Between two tiers of cells in a battery case, a shelf bears the upper row and its clamp, 55 kg over 174 × 609 mm, and is lowered into place between side walls, as yet held only at the foot, whose inner faces are at x ±106.5 (from the middle of its underside, y back, z up). M4 screws hold it through the walls at z 9.5, y 0, ±171, ±342; the end panels' inner faces are at y ±357, but nuts on the walls' folded ends reach 3.5 in from them, and two M5 screws come through the rear panel at x ±16, z 9.5. M5 threads for the clamp are wanted at x ±90, y −323 and x ±28, y 345; controls within x ±60 reach back to y −307, and cables out to x ±78 reach back to y −320, and a live strap 22 wide passes at x −61.5, y 345 to 354, with 8 mm of air wanted round it. Yearly need: 300.

Two side flanges, 20 high, carry the load into the walls, with 5.4 holes for pressed-in M4 nuts. The piece is lasered and bent from 1.5 mm galvanised sheet, which suits 300 a year. It is as wide as the space between the walls, whose free tops give a little as it goes down.

It stops 5 mm short of both panels, so it passes the walls' nuts with 1.5 to spare. That leaves the rear clamp studs 7 mm from a free edge. A flange 72 wide behind them stiffens that edge and is screwed to the rear panel.

In front, a bay 158 wide is cut back to y −304 for controls and cables. The tongues left on both sides hold the front studs. At the rear, a notch 40 wide starts at y 337, which leaves the live strap 8 mm in front and 9 at each side.

CAD program (CadQuery, mm):

```python
"""Shelf. Origin: middle of its underside. The constants count y from the case's front, MID_Y before the origin."""

import cadquery as cq

WIDTH = 216
DEPTH = 718
SHEET = 1.5  # of shelf and walls; the inside bend radius is one thickness
PANEL = 2
FLANGE = 20
INNER_X = WIDTH / 2 - SHEET
MID_Y = DEPTH / 2
SCREW_EDGE, SCREW_PITCH = 9.5, 171  # screw rows: from a tray's outer face, and along the side
SIDE_SCREWS_Y = [MID_Y + SCREW_PITCH * k for k in range(-2, 3)]
SHELF_GAP = 5  # from the panels, to clear the walls' clinch nuts
SHELF_BAY = (158, 55, 8)  # cut-back for controls and cables: width, rear edge, corner
SHELF_NOTCH = (40, 696, 4)  # for the live strap: width, front edge, corner
SHELF_LUG, SHELF_SCREWS_X = 72, (-16, 16)  # a flange behind the foot studs, screwed to the rear panel with M5
CLINCH = {3: (4.2, 6.3, 1.5), 4: (5.4, 7.9, 2), 5: (6.4, 8.7, 2), 6: (8.7, 11, 4)}  # hole, body, height
CELL_T = 71.7
POLE_X = 61.5
CELLS = 8  # a tier
LINER = 1
SEPARATOR = 0.5
FOAM_SQUEEZED = 3.7
CELL_PITCH = CELL_T + SEPARATOR + FOAM_SQUEEZED
SHIMS = 2  # at each end, as thick as a liner
STACK = (CELLS - 1) * CELL_PITCH + CELL_T + 2 * (1 + SHIMS) * LINER
STACK_REAR = 684
STACK_Y = STACK_REAR - STACK / 2
END_STUD, PRESS_STUD, FOOT_STUD = (28, 20), (90, 39), 5  # the clamp's M5 studs, rear and front: x, and out from the row's end
FEET = [(side * x, STACK_Y + end * (STACK / 2 + out)) for end, (x, out) in ((-1, PRESS_STUD), (1, END_STUD)) for side in (-1, 1)]


def bent_block(width, depth, height, bends, r):
    """A block standing on z = 0, with its bottom edges at the bends rounded."""
    return cq.Workplane("XY").box(width, depth, height, centered=(True, True, False)).edges(bends).fillet(r)


def cutout(width, depth, corner):
    """A cutter with rounded corners, one sheet high."""
    return cq.Workplane("XY").box(width, depth, SHEET, centered=(True, True, False)).edges("|Z").fillet(corner)


end = MID_Y - PANEL
length = 2 * (end - SHELF_GAP)

# tray, flanges up
part = bent_block(2 * INNER_X, length, FLANGE, "|Y and <Z", 2 * SHEET).cut(
    bent_block(2 * (INNER_X - SHEET), length, FLANGE, "|Y and <Z", SHEET).translate((0, 0, SHEET))
)
side_holes = (
    cq.Workplane("YZ")
    .pushPoints([(y - MID_Y, SCREW_EDGE) for y in SIDE_SCREWS_Y])
    .circle(CLINCH[4][0] / 2)
    .extrude(INNER_X, both=True)
)
# pressed-in studs for the module
stud_holes = (
    cq.Workplane("XY")
    .pushPoints([(x, y - MID_Y) for x, y in FEET])
    .circle(FOOT_STUD / 2)
    .extrude(SHEET)
)
part = part.cut(side_holes).cut(stud_holes)

# rear lug
lug = (
    bent_block(SHELF_LUG, SHELF_GAP, FLANGE, ">Y and <Z", 2 * SHEET)
    .cut(bent_block(SHELF_LUG, SHELF_GAP, FLANGE, ">Y and <Z", SHEET).translate((0, -SHEET, SHEET)))
    .translate((0, end - SHELF_GAP / 2, 0))
)
lug_holes = (
    cq.Workplane("XZ", origin=(0, end, 0))
    .pushPoints([(x, SCREW_EDGE) for x in SHELF_SCREWS_X])
    .circle(CLINCH[5][0] / 2)
    .extrude(SHEET)
)
part = part.union(lug).cut(lug_holes)

bay = cutout(SHELF_BAY[0], 2 * SHELF_BAY[1], SHELF_BAY[2]).translate((0, -MID_Y, 0))
notch = cutout(SHELF_NOTCH[0], 2 * (DEPTH - SHELF_NOTCH[1]), SHELF_NOTCH[2]).translate((-POLE_X, MID_Y, 0))

result = part.cut(bay).cut(notch)
```
